You are designing the piece that joins a robot arm's shoulder drive to the cross bar below it. It carries the drive's full 27 Nm.

Datum: the shoulder axis at the drive's output face; x back, z up, y outward.

- Output: 35 mm across, six M3 threads 6.5 deep on a 27 mm circle, the first on x; two 4 mm pins, 2.5 high, at (10, −5.75) and (−10, 5.75).
- Bar: its end face is at y 5, from x 5 to 35 and z −44 to −35. It has M4 threads at x 15.7 and 24.3, and 4 mm dowels standing out 6 mm at x 9 and 31, all at z −39.5.
- The arm's housing turns behind your piece. Its face is at y 4, out to 30.5 mm radius, and to 48 mm at its two corners toward the arm, with a 40 mm hole round the output.

Nothing limits you outward. It works indoors, and we build 240 a year.

27 Nm has to pass from a round flange into a bar only 9 mm high. I let the two dowels take it: 27 / 0.022 = 1.23 kN each, or 51 MPa on 6 mm of a 4 mm pin. Their holes are 4.03 mm, close enough to place the cheek. The M4 screws only clamp.

The plate is 8 mm thick and starts at y 5, which leaves 1 mm to the turning housing. A 35 mm hub reaches 5 mm inward through the housing's hole to the output.

Six M3 screws have 7 mm of metal under their heads, so M3 x 12 engages 5 mm of thread. The M4 heads sink flush in 4 mm counterbores. The outline runs from a 20 mm radius round the axis to a foot 34 mm wide, which encloses both dowels.

Milled 6061-T6 suits 240 a year: the hub side first, then the screw seats outside.

CAD program (FreeCAD, mm):

```python
"""Shoulder drive cheek. y is measured from the arm's middle, so the drive's output face lies at y 29."""

import math
import FreeCAD as App
import Part
from FreeCAD import Vector

J2_FORWARD, J2_UP = 20, 116
CLEAR = {2: 2.4, 2.2: 2.6, 3: 3.4, 4: 4.5, 5: 5.5, 6: 6.6}
COUNTERBORE = {2: 4.3, 2.2: 4.6, 3: 6, 4: 7.4, 5: 10}
LEAD_IN = 0.4
OUTPUT_D = 35
OUTPUT_PROUD = 2
OUTPUT_PCD = 27
PIN_PCD = 23
PIN_H = 2.5
PIN_HOLE = 4.1
HUB_BORE = 16
OUTPUT_GRIP = 7
CHEEK_IN, CHEEK_OUT = 34, 42
BAR_W, BAR_BOTTOM, BAR_TOP = 30, 72, 81
BAR_SCREWS = 8.6
BAR_DOWELS = 22
DOWEL_HOLE = 4.03
CHEEK_GRIP = 4
SHOULDER_R, SHOULDER_KNEE, SHOULDER_TOE = 20, -22, 2
PLATE_IN = 27
Y = Vector(0, 1, 0)
ACROSS = App.Rotation(Vector(1, 0, 0), -90)  # an actuator that lies across the arm, output to the far side


def polar(radius, angle):
    return radius * math.cos(math.radians(angle)), radius * math.sin(math.radians(angle))


def circle_of(diameter, count, z, start=0):
    return [ACROSS.multVec(Vector(*polar(diameter / 2, start + 360 * k / count), z)) for k in range(count)]


def output_holes(z):
    return circle_of(OUTPUT_PCD, 6, z)


def pin_holes(z):
    return circle_of(PIN_PCD, 2, z, 30)


def drill(spots, into, diameter, depth):
    return [Part.makeCylinder(diameter / 2, depth, s, into) for s in spots]


def counterbore(spots, into, size, depth, grip):
    return drill(spots, into, CLEAR[size], depth) + drill(spots, into, COUNTERBORE[size], depth - grip)


def boss(centre, along, diameter, height, lead_in=LEAD_IN):
    body = Part.makeCylinder(diameter / 2, height - lead_in, centre, along)
    tip = Part.makeCone(diameter / 2, diameter / 2 - lead_in, lead_in, centre + along * (height - lead_in), along)
    return body.fuse(tip)


def output_seat(face, back, grip=OUTPUT_GRIP):
    """Six screws and two pins of an actuator's output, in a hub from face to back along y."""
    return (
        counterbore(output_holes(back), -Y, 3, back - face, grip)
        + drill(pin_holes(face), Y, PIN_HOLE, PIN_H + 0.5)
        + drill([Vector(0, face, 0)], Y, HUB_BORE, back - face)
    )


def tangent(radius, point, hand):
    return polar(radius, math.degrees(math.atan2(point[1], point[0]) + hand * math.acos(radius / math.hypot(*point))))


def teardrop(radius, points, radii, near, far):
    """A round head about the y axis that runs out to corners, which are listed anticlockwise."""
    first, last = tangent(radius, points[0], -1), tangent(radius, points[-1], 1)
    away = math.degrees(math.atan2(-points[0][1] - points[-1][1], -points[0][0] - points[-1][0]))
    corners = [Vector(x, near, z) for x, z in [first, *points, last]]
    x, z = polar(radius, away)
    head = Part.Arc(corners[-1], Vector(x, near, z), corners[0]).toShape()
    outline = Part.Wire(Part.makePolygon(corners).Edges + [head])
    solid = Part.Face(outline).extrude(Y * (far - near))
    for (x, z), r in zip(points, radii):
        middle = Vector(x, (near + far) / 2, z)
        solid = solid.makeFillet(r, [e for e in solid.Edges if (e.CenterOfMass - middle).Length < 0.001])
    return solid


def cheek_foot(pitch, y):
    return [Vector(J2_FORWARD + s * pitch / 2, y, (BAR_BOTTOM + BAR_TOP) / 2 - J2_UP) for s in (-1, 1)]


def shoulder_cheek():
    bottom = BAR_BOTTOM - J2_UP - 1
    back = J2_FORWARD + BAR_W / 2 + 1
    points = [(SHOULDER_TOE, bottom), (back, bottom), (back, SHOULDER_KNEE)]
    cheek = teardrop(SHOULDER_R, points, (2, 2, 8), CHEEK_IN, CHEEK_OUT)
    holes = counterbore(cheek_foot(BAR_SCREWS, CHEEK_OUT), -Y, 4, CHEEK_OUT - CHEEK_IN, CHEEK_GRIP)
    holes += drill(cheek_foot(BAR_DOWELS, CHEEK_IN), Y, DOWEL_HOLE, CHEEK_OUT - CHEEK_IN)
    return cheek.cut(holes)


def make_shoulder_drive_cheek():
    hub = boss(Vector(0, CHEEK_IN, 0), -Y, OUTPUT_D, CHEEK_IN - PLATE_IN - OUTPUT_PROUD)
    part = shoulder_cheek().fuse(hub).removeSplitter()
    return part.cut(output_seat(PLATE_IN + OUTPUT_PROUD, CHEEK_OUT)).removeSplitter()


result = make_shoulder_drive_cheek()
Part.show(result)
```
